The flux path of a ring magnet that pulls a levitated pump rotor downward. Its top face is the datum; angles run counter-clockwise from above.

- Steel disc, 60 mm across, spinning 0.4 mm above. Pull it with 40 N at 1 A.
- Coil: 270 turns, 30.2 mm bore, 51.8 mm outside, 10.5 mm high. Its leads leave downward at -45° in a 3.5 mm passage.
- A 19 mm nut on the rotor turns in the centre, down to 19.6 mm, and can shift 0.25 mm.
- Four M4 screws come from below on an 80 mm circle, from 75°. They clamp the top face against a stainless steel spacer ring, 62 mm bore, 90 mm outside and 6.8 mm high, which surrounds the disc.
- Underneath hang a sensor plate (three M3 on 34 mm, from 30°), four cable mounts (M3: radius 38 at 2° and -118°, radius 29 at 60° and 180°) and an earth screw (M3: radius 40, -168°). Cables lie there too.
- Height at most 24 mm, outside 94 mm.
- Dry nitrogen; 500 a year.

The flux runs up, across and down again, so flat laminations would put gaps in its way. A solid ring of mild steel carries it, turned and nickel-plated against rust.

A groove from 30 to 52 mm across and 11 mm deep sinks the coil 0.5 mm below the face. The 21 mm bore clears the nut by 1 mm. That leaves an inner pole of 361 mm² and, under the disc, an outer one of 704 mm². At 270 ampere-turns across two 0.4 mm gaps they see about 0.56 and 0.29 T. B²A/2μ₀ then gives 45 + 23 = 68 N before leakage.

The yoke is 22 mm high, so 11 mm remains under the groove. The eight M3 holes are drilled 8.5 mm deep and stop 2.5 mm below the level of the groove's floor.

Counterbores 5 mm deep sink the M4 heads out of the cables' way. The lead hole opens into the groove's floor. The top face is ground, because it sets the gap.

The model, in FreeCAD:

```python
"""Lower yoke."""

import FreeCAD as App
import Part
from FreeCAD import Vector

EDGE = 0.5
PITCH = {3: 0.5, 4: 0.7, 5: 0.8, 6: 1, 8: 1.25, 10: 1.5}
TAP_DRILL = {3: 2.5, 4: 3.3, 5: 4.2, 6: 5, 8: 6.8, 10: 8.5}
TAP_DEPTH = {3: 7, 4: 10, 5: 12, 6: 14, 8: 14, 10: 21}
CLEAR = {3: 3.4, 4: 4.5, 5: 5.5, 6: 6.6, 10: 12}
AXIAL_R = 45
AXIAL_BORE = 10.5
LOWER_YOKE_H = 22
AXIAL_COIL_R0, AXIAL_COIL_R1, AXIAL_COIL_H = 15, 26, 11
# a circle of holes: (radius, count, start)
YOKE_SCREWS, YOKE_COUNTERBORE, LEAD_HOLE, LEAD_HOLE_D = (40, 4, 75), (8, 5), (24, 1, -45), 3.5
HOLDER_SCREWS = (17, 3, 30)
TURN_R = 29
BIGHT_R = 38
TIES = {"sensor tie": (BIGHT_R, 1, 2), "first tie": (TURN_R, 1, 60), "second tie": (TURN_R, 1, 180), "motor tie": (BIGHT_R, 1, -118)}
EARTH_SCREW = (40, 1, -168)


def around(ring, z=0):
    radius, count, start = ring
    return [
        App.Placement(Vector(0, 0, 0), App.Rotation(Vector(0, 0, 1), start + 360 / count * i))
        * App.Placement(Vector(radius, 0, z), App.Rotation())
        for i in range(count)
    ]


def under(ring, z=0):
    flip = App.Placement(Vector(0, 0, 0), App.Rotation(Vector(1, 0, 0), 180))
    return [place * flip for place in around(ring, z)]


MOUNTS = [place for ring in TIES.values() for place in under(ring, -LOWER_YOKE_H)]


def section(*corners):
    """Half section of a turned piece. A corner is (r, z)."""
    points = [Vector(r, 0, z) for r, z in corners]
    return Part.Face(Part.makePolygon(points + points[:1]))


def band(r0, r1, z0, z1):
    return section((r0, z0), (r1, z0), (r1, z1), (r0, z1))


def turn(face):
    return face.revolve(Vector(0, 0, 0), Vector(0, 0, 1), 360)


def drill(shape, places, d, depth):
    hole = Part.makeCylinder(d / 2, depth, Vector(0, 0, -depth))
    return shape.cut([hole.transformed(place.toMatrix()) for place in places])


def tap(shape, places, size):
    shape = drill(shape, places, size, TAP_DEPTH[size])
    return drill(shape, places, TAP_DRILL[size], TAP_DEPTH[size] + 3 * PITCH[size])


def lower_yoke_section():
    return section(
        (AXIAL_BORE, -LOWER_YOKE_H),
        (AXIAL_R - EDGE, -LOWER_YOKE_H),
        (AXIAL_R, -LOWER_YOKE_H + EDGE),
        (AXIAL_R, -EDGE),
        (AXIAL_R - EDGE, 0),
        (AXIAL_BORE, 0),
    )


yoke = turn(lower_yoke_section())
yoke = yoke.cut(turn(band(AXIAL_COIL_R0, AXIAL_COIL_R1, -AXIAL_COIL_H, 0)))
yoke = drill(yoke, around(YOKE_SCREWS), CLEAR[4], LOWER_YOKE_H)
yoke = drill(yoke, under(YOKE_SCREWS, -LOWER_YOKE_H), *YOKE_COUNTERBORE)
yoke = drill(yoke, around(LEAD_HOLE), LEAD_HOLE_D, LOWER_YOKE_H)
yoke = tap(yoke, under(HOLDER_SCREWS, -LOWER_YOKE_H) + under(EARTH_SCREW, -LOWER_YOKE_H) + MOUNTS, 3)

result = yoke.removeSplitter()
Part.show(result)
```
